This housing for a three-jaw air gripper (2,000 a year, dry indoor air) holds 0.6 MPa, 1 MPa on test. Up from its mounting face it takes a 42 mm spigot to 1.5 mm, a 42 x 1.75 mm retaining ring at 2, a 3.8 mm cap, a 40 mm piston that stops with its 21 mm recess at 22.5, a 12 mm stem with a 12 x 16 mm seal, and a three-armed cam, 28 mm across with 12 mm arms, moving between 30.5 and 42.5. Three radial jaws (soles at 32, feet 16 x 6.5, webs 8 wide) each press 156 N at height 77; M5 screws from either end and two 4 mm dowels share a 53 mm circle, a 1 mm cover 30.6 mm across has M3 screws on a 22 mm circle, and two M5 fittings and four switches (6.5 x 4 mm behind 5 mm mouths) fit its sides.

The four switch grooves run end to end, so an extruded 6061-T6 profile supplies them. Slices are turned and milled, then hard anodised, which lets piston and jaws run on the aluminium itself. Apart from the stem's hole, the fits are cut 0.03 mm large for the coating.

A 62 mm diameter leaves 1.75 mm outside the mounting holes. Inside them 2.75 mm remain to the cap's seat, which see 1 × 21 / 2.75 = 7.6 MPa on test.

The stem's seal and bearing sit in a 20 mm boss that enters the piston's recess and stops it. The pocket follows the cam's three arms, so metal is left between them for the M3 threads. The T-slots end round for the same reason: about 0.9 mm stays beside each thread. Their lips are 5.5 mm thick to hold the jaws against tilting.

The recess for the spigot runs on as the cap's seat, so one diameter serves both.

The part in CadQuery (millimetres):

```python
"""Body."""

import math
import cadquery as cq

BODY_D, BODY_H = 62, 44
BEVEL_H, BEVEL_ANGLE = 1.5, 30
EDGE, LEAD_IN = 0.3, 0.5  # broken edges, lead-in chamfers
COAT_ROOM = 0.03  # what the hard anodising takes from a slot or a bore
JAW_COUNT, FIRST_JAW = 3, 90
PITCH_ANGLE = 360 // JAW_COUNT
JAW_ANGLES = [FIRST_JAW + PITCH_ANGLE * k for k in range(JAW_COUNT)]
MOUNT_ANGLES = [a - PITCH_ANGLE // 2 for a in JAW_ANGLES]
M3 = (3, 0.5)
M5 = (5, 0.8)
DRILL_POINT = 118
MOUTH = 0.4  # a tapped hole's countersink is so much wider than its thread
MOUNT_PCD, MOUNT_HOLE = 53, 5.5
SEAT_W, SEAT_DEPTH = 9.5, 9
REAR_THREAD, REAR_DRILL = 7.5, 10  # tapped holes under the jaws
DOWEL_D, DOWEL_DEPTH, DOWEL_SLOT, DOWEL_ANGLE = 4, 4, 5, 70  # H9 hole and slot for ISO 2338 pins
SWITCH_OFFSET, SWITCH_MOUTH, SWITCH_W, SWITCH_FLOOR, SWITCH_LIP = 20, 5, 6.5, 24, 28
SWITCH_ANGLES = [a + side * SWITCH_OFFSET for a in MOUNT_ANGLES[:2] for side in (-1, 1)]
PORTS = {"open": (287, 9), "close": (247, 26)}
SPOT_D, SPOT_DEPTH = 10, 1  # seats the gasket of a miniature M5 fitting, 8 across flats at most
SPOT_WALL = 0.5  # under the chamfer of its rim
PORT_THREAD, PORT_DRILL, PASSAGE_D = 5, 7, 1.5
BORE_D, BORE_FLOOR, WALL = 40, 28.5, 2
RELIEF_D, RELIEF_Z = 41.3, 10  # the lower port opens into this relief, which is wider than the seal on its piston
BORE_LEAD_L = 1.2  # from the relief to the sealing bore
RECESS_D, RECESS_DEPTH, STEP_Z = 42, 2, 7.8  # H9 centring recess, which runs on as the cap's seat
BOSS_D, BOSS_H = 20, 6  # holds the rod seal and, ahead of it, the stem's bearing
WELL_D = 39.8  # milled round the boss, just clear of the bored wall
ROD_D = 12
ROD_GROOVE_D, ROD_GROOVE_W, ROD_GROOVE_LAND = 16, 2.65, 1
BOSS_Z, POCKET_Z = BORE_FLOOR - BOSS_H, BORE_FLOOR + WALL
RING_GROOVE_D, RING_GROOVE_W = 44.5, 1.85
RING_LEAD, RING_LEAD_L = 0.35, 0.6  # on the groove's unloaded edge, which the cap's O-ring must pass
CAM_D = 28
ARM_W = 12
POCKET_R, POCKET_W, POCKET_CORNER = CAM_D / 2 + 0.8, ARM_W + 0.6, 3.2
SOLE_Z = 32
JAW_END = BODY_D / 2
PAD_L = 21
WEB_W, FOOT_W, FOOT_H, ROOT_R = 8, 16, 6.5, 0.5
FOOT_SIDE_GAP = 0.15
PAD_START = JAW_END - PAD_L
SLOT_W, SLOT_Z = WEB_W + COAT_ROOM, POCKET_Z  # the channel under the jaw holds grease and vents the cam's pocket
SLOT_LEAD = 0.4  # lead-in of the flanks at the rim
TSLOT_W, TSLOT_H = FOOT_W + 2 * FOOT_SIDE_GAP, FOOT_H + COAT_ROOM
LIP_CHAMFER = ROOT_R + 0.1  # clears the root of the jaw's web
TSLOT_END = PAD_START  # centre of its round inner end
PLATE_SEAT_D = 31
PLATE_T = 1
SCREW_PCD, SCREW_THREAD, SCREW_DRILL = 22, 8, 9.5
SCREW_CLEAR = 4.4
PLATE_Z = BODY_H - PLATE_T
CUT_BORE_D, CUT_RECESS_D, CUT_DOWEL_D, CUT_SEAT_D = (d + COAT_ROOM for d in (BORE_D, RECESS_D, DOWEL_D, PLATE_SEAT_D))


def polar(radius, angle, z=0):
    return (radius * math.cos(math.radians(angle)), radius * math.sin(math.radians(angle)), z)


def cut_turned(part, tool, angles):
    """Cuts a tool that lies along x out of the part, turned to each angle."""
    for a in angles:
        part = part.cut(tool.rotate((0, 0, 0), (0, 0, 1), a))
    return part


def point_length(d):
    return d / 2 / math.tan(math.radians(DRILL_POINT / 2))


def tap_drill(thread):
    return thread[0] - thread[1]


def mouth_flank(width, length):
    """The lead-in on one flank of a jaw's slot, from inside the rim outward."""
    start = math.sqrt(BODY_D**2 - width**2) / 2 - SLOT_LEAD
    return [(start, width / 2), (start + length, width / 2 + length)]


def both_flanks(flank):
    return [*[(x, -y) for x, y in flank], *reversed(flank)]


def revolved(points):
    """A section of (radius, z) points, turned about the z axis."""
    return cq.Workplane("XZ").polyline(points).close().revolve(360, (0, 0, 0), (0, 1, 0))


def tapped_hole(thread, depth, drilled, mouth=None):
    """A blind tapped hole below z = 0, with its countersink and the drill's point."""
    r, core = thread[0] / 2, tap_drill(thread) / 2
    top = (mouth or thread[0] + MOUTH) / 2
    return revolved([(0, 0), (0, -drilled - point_length(2 * core)), (core, -drilled), (core, -depth),
                     (r, -depth), (r, r - top), (top, 0)])


def three_arms(radius, width, z):
    """The sharp outline of the cam's pocket, with an arm towards each jaw."""
    root = width / 2 / math.sin(math.radians(PITCH_ANGLE / 2))
    tip = math.degrees(math.asin(width / 2 / radius))
    start = polar(root, FIRST_JAW - PITCH_ANGLE / 2)
    arms = cq.Workplane("XY", origin=(0, 0, z)).moveTo(start[0], start[1])
    for a in JAW_ANGLES:
        arms = (
            arms.polarLineTo(radius, a - tip)
            .threePointArc(polar(radius, a), polar(radius, a + tip))
            .polarLineTo(root, a + PITCH_ANGLE / 2)
        )
    return arms.close()


def open_slot(centre, width, z):
    """A slot with a round inner end that runs out through the rim along x."""
    end = centre + BODY_D / 2
    return (
        cq.Workplane("XY", origin=(0, 0, z))
        .moveTo(end, -width / 2)
        .lineTo(centre, -width / 2)
        .threePointArc((centre - width / 2, 0), (centre, width / 2))
        .lineTo(end, width / 2)
        .close()
    )


r, bore, recess, rod = BODY_D / 2, CUT_BORE_D / 2, CUT_RECESS_D / 2, ROD_D / 2
bevel = BEVEL_H / math.tan(math.radians(BEVEL_ANGLE))
ring_top, cup_z = RECESS_DEPTH + RING_GROOVE_W, BOSS_Z + ROD_GROOVE_LAND

# Turned section: rim, plate recess, rod hole and seal groove, boss, bore, port relief, cap seat and ring groove
body = revolved([
    (recess + LEAD_IN, 0), (r - LEAD_IN, 0), (r, LEAD_IN), (r, BODY_H - BEVEL_H), (r - bevel, BODY_H),
    (CUT_SEAT_D / 2, BODY_H), (CUT_SEAT_D / 2, PLATE_Z), (rod, PLATE_Z),
    (rod, cup_z + ROD_GROOVE_W), (ROD_GROOVE_D / 2, cup_z + ROD_GROOVE_W), (ROD_GROOVE_D / 2, cup_z), (rod, cup_z),
    (rod, BOSS_Z + EDGE), (rod + EDGE, BOSS_Z), (BOSS_D / 2, BOSS_Z), (BOSS_D / 2, BORE_FLOOR),
    (WELL_D / 2, BORE_FLOOR), (WELL_D / 2, BOSS_Z), (bore, BOSS_Z), (bore, RELIEF_Z + BORE_LEAD_L),
    (RELIEF_D / 2, RELIEF_Z), (RELIEF_D / 2, STEP_Z),
    (recess, STEP_Z), (recess, ring_top + RING_LEAD_L), (recess + RING_LEAD, ring_top), (RING_GROOVE_D / 2, ring_top),
    (RING_GROOVE_D / 2, RECESS_DEPTH), (recess, RECESS_DEPTH), (recess, LEAD_IN),
])

# Switch grooves
groove = (
    cq.Workplane("XY")
    .box(SWITCH_LIP - SWITCH_FLOOR, SWITCH_W, BODY_H, centered=(False, True, False))
    .union(cq.Workplane("XY").box(r, SWITCH_MOUTH, BODY_H, centered=(False, True, False)))
    .translate((SWITCH_FLOOR, 0, 0))
)
body = cut_turned(body, groove, SWITCH_ANGLES)

# Cam pocket, and the lead-in for the stem
body = body.cut(three_arms(POCKET_R, POCKET_W, POCKET_Z).extrude(BODY_H).edges("|Z").fillet(POCKET_CORNER))
body = body.cut(cq.Workplane(obj=cq.Solid.makeCone(rod, rod + EDGE, EDGE, cq.Vector(0, 0, POCKET_Z - EDGE))))

# Jaw slots: the web's slot with the chamfers of its lips, then the foot's
half, roof = SLOT_W / 2, SOLE_Z + TSLOT_H
flank = [(half, SLOT_Z), (half, roof - LIP_CHAMFER), (half + 2 * LIP_CHAMFER, roof - LIP_CHAMFER), (half, roof + LIP_CHAMFER),
         (half, BODY_H - EDGE), (half + 2 * EDGE, BODY_H + EDGE)]
web_slot = (
    cq.Workplane("YZ", origin=(TSLOT_END, 0, 0))
    .polyline([*flank, *[(-x, z) for x, z in reversed(flank)]])
    .close()
    .extrude(r)
)
body = cut_turned(body, web_slot, JAW_ANGLES)
body = cut_turned(body, open_slot(TSLOT_END, TSLOT_W, SOLE_Z).extrude(TSLOT_H), JAW_ANGLES)

# Lead-ins at their mouths
for width, z, height in ((SLOT_W, SLOT_Z, BODY_H), (TSLOT_W, SOLE_Z, TSLOT_H)):
    lead = (
        cq.Workplane("XY", origin=(0, 0, z))
        .polyline(both_flanks(mouth_flank(width, 4 * SLOT_LEAD)))
        .close()
        .extrude(height)
    )
    body = cut_turned(body, lead, JAW_ANGLES)

# Screw seats with their chamfers, and the mounting holes
body = cut_turned(body, open_slot(MOUNT_PCD / 2, SEAT_W, BODY_H - SEAT_DEPTH).extrude(SEAT_DEPTH), MOUNT_ANGLES)
seat_chamfer = (
    open_slot(MOUNT_PCD / 2, SEAT_W + 2 * LEAD_IN, BODY_H - 2 * LEAD_IN)
    .extrude(3 * LEAD_IN)
    .faces("<Z")
    .edges()
    .chamfer(2 * LEAD_IN)
)
body = cut_turned(body, seat_chamfer, MOUNT_ANGLES)
body = (
    body.faces("<Z")
    .workplane(origin=(0, 0, 0))
    .polarArray(MOUNT_PCD / 2, -MOUNT_ANGLES[0], 360, JAW_COUNT)
    .cskHole(MOUNT_HOLE, MOUNT_HOLE + 2 * EDGE, 90, BODY_H)
)

# Tapped holes for the centre plate
plate_hole = tapped_hole(M3, SCREW_THREAD, SCREW_DRILL, SCREW_CLEAR).translate((SCREW_PCD / 2, 0, PLATE_Z))
body = cut_turned(body, plate_hole, MOUNT_ANGLES)

# Rear face: tapped holes, dowel hole and dowel slot
rear_hole = (
    tapped_hole(M5, REAR_THREAD, REAR_DRILL)
    .rotate((0, 0, 0), (1, 0, 0), 180)
    .translate((MOUNT_PCD / 2, 0, 0))
)
body = cut_turned(body, rear_hole, JAW_ANGLES)
dowel_holes = (
    cq.Workplane("XY")
    .moveTo(MOUNT_PCD / 2, 0)
    .circle(CUT_DOWEL_D / 2)
    .moveTo(-MOUNT_PCD / 2, 0)
    .slot2D(DOWEL_SLOT + COAT_ROOM, CUT_DOWEL_D)
    .extrude(DOWEL_DEPTH)
)
body = cut_turned(body, dowel_holes, [DOWEL_ANGLE])
dowels = [cq.Vector(*polar(side * MOUNT_PCD / 2, DOWEL_ANGLE)) for side in (1, -1)]
body = (
    body.faces("<Z")
    .edges()
    .filter(lambda e: min((e.Center() - p).Length for p in dowels) < DOWEL_SLOT)
    .chamfer(EDGE)
)

# Air ports: spot face with its chamfer, thread and passage
port = (
    revolved([(0, 0), (SPOT_D / 2, 0), (SPOT_D / 2, SPOT_WALL),
              (SPOT_D / 2 + SPOT_DEPTH, SPOT_WALL + SPOT_DEPTH), (0, SPOT_WALL + SPOT_DEPTH)])
    .union(tapped_hole(M5, PORT_THREAD, PORT_DRILL))
    .union(cq.Workplane("XY").circle(PASSAGE_D / 2).extrude(-(r - bore)))
    .rotate((0, 0, 0), (0, 1, 0), 90)
)
for angle, z in PORTS.values():
    body = cut_turned(body, port.translate((r - SPOT_DEPTH, 0, z)), [angle])

result = body
```
